- Turns a drone's elevator when a pushrod pulls or pushes on it.
- Datum: tailplane leading edge; s aft, y right, h up, in mm.
- Elevator hinge line: s = 127, h = -1.6; travel 25° each way.
- Fixing: the elevator's underside at s = 135, h = -7, rising 8° toward the rear. Behind the skin a rib, y = -7 to 7, takes two 2.2 mm thread-forming screws at y = ±3.5. The elevator's front edge is at s = 128.7.
- Linkage: a 2 mm stud, lying spanwise, turns in the horn 17 mm directly below the hinge. The horn's inner face there is at y = 14.
- Servo stall: 0.6 N m at the hinge, or 35 N at the stud.
- Little play wanted; rain and sun; 100 a year.

The pushrod works beside the rib that holds the screws, so the horn has to reach sideways as well as down. That makes an angled shape, and PA12 printed from powder gives it in one piece.

A base 12 mm long, 24.5 mm wide and 3.5 mm thick lies flat on the sloping skin, behind the elevator's front edge. At its right end an arm of the same thickness goes down to the eye. The arm slants forward and is about 6.5 mm broad, square to its slant, just below the base. There 35 N at 5.5 mm gives 193 / 24.6 = 8 MPa.

The eye is printed at 2.03 mm and reamed to 2.05, since a printed hole alone is too rough for a close pivot. It is kept free of paint.

The sideways reach has a price. With the pull nearly 16 mm from the screws' middle and the screws 7 mm apart, stall puts about 96 N across the nearer one. A stall test should confirm their grip.

CAD program (OpenSCAD, mm):

```openscad
// Horn.

$fn = 96;

SIDES = [-1, 1];  // steps along s, forward and aft, for the skin's slope
EDGE = 0.5;
TAPPING_CLEAR = 2.5;
TAIL_FOIL = [0, 0, 176, 2.5, 13.5];  // y, lead, chord, upper, lower
HINGE = [127, -1.6];
TAIL_RIB = 14;
ARM = 17;
ARM_Y = 14;
HORN_SCREW_S = 135;
HORN_SCREW_YS = [-3.5, 3.5];
HORN_T = 3.5;
EYE = 2.03;
eps = 0.01;

// A point of an aerofoil at t, the root of the share of its chord; side 1 is the top. NACA four-digit law.
function foil_point(section, side, t) =
    let (
        high = side > 0 ? section[3] : section[4],
        rise = high * (2.969 * t - 1.26 * pow(t, 2) - 3.516 * pow(t, 4)
                       + 2.843 * pow(t, 6) - 1.036 * pow(t, 8)) + EDGE * t * t
    )
    [section[1] + section[2] * t * t, section[0], side * rise];

function foil_t(section, s) = sqrt((s - section[1]) / section[2]);

HORN_RUN = foil_point(TAIL_FOIL, -1, foil_t(TAIL_FOIL, HORN_SCREW_S + SIDES[1]))
         - foil_point(TAIL_FOIL, -1, foil_t(TAIL_FOIL, HORN_SCREW_S + SIDES[0]));
HORN_SLOPE = atan2(HORN_RUN[2], HORN_RUN[0]);

// on the elevator's underside, Z outward
module horn_place() {
    translate(foil_point(TAIL_FOIL, -1, foil_t(TAIL_FOIL, HORN_SCREW_S)))
        rotate([0, 180 - HORN_SLOPE, 0])
            children();
}

module arm_profile() {
    s = HINGE[0];
    h = HINGE[1];
    difference() {
        union() {
            polygon([
                [s + 4, -8.5],
                [s + 15, -7.2],
                [s + 2.3, h - ARM - 2],
                [s - 2.5, h - ARM + 1.6]
            ]);
            translate([s, h - ARM]) circle(r = 3.2);
        }
        translate([s, h - ARM]) circle(d = EYE);
    }
}

module horn() {
    difference() {
        union() {
            horn_place()
                translate([-1.5 - 12 / 2, -TAIL_RIB / 2, 0])
                    cube([12, ARM_Y + HORN_T + TAIL_RIB / 2, HORN_T]);
            translate([0, ARM_Y + HORN_T, 0])
                rotate([90, 0, 0])
                    linear_extrude(height = HORN_T)
                        arm_profile();
        }
        horn_place()
            for (y = HORN_SCREW_YS)
                translate([0, y, -eps])
                    cylinder(d = TAPPING_CLEAR, h = HORN_T + 2 * eps);
    }
}

horn();
```
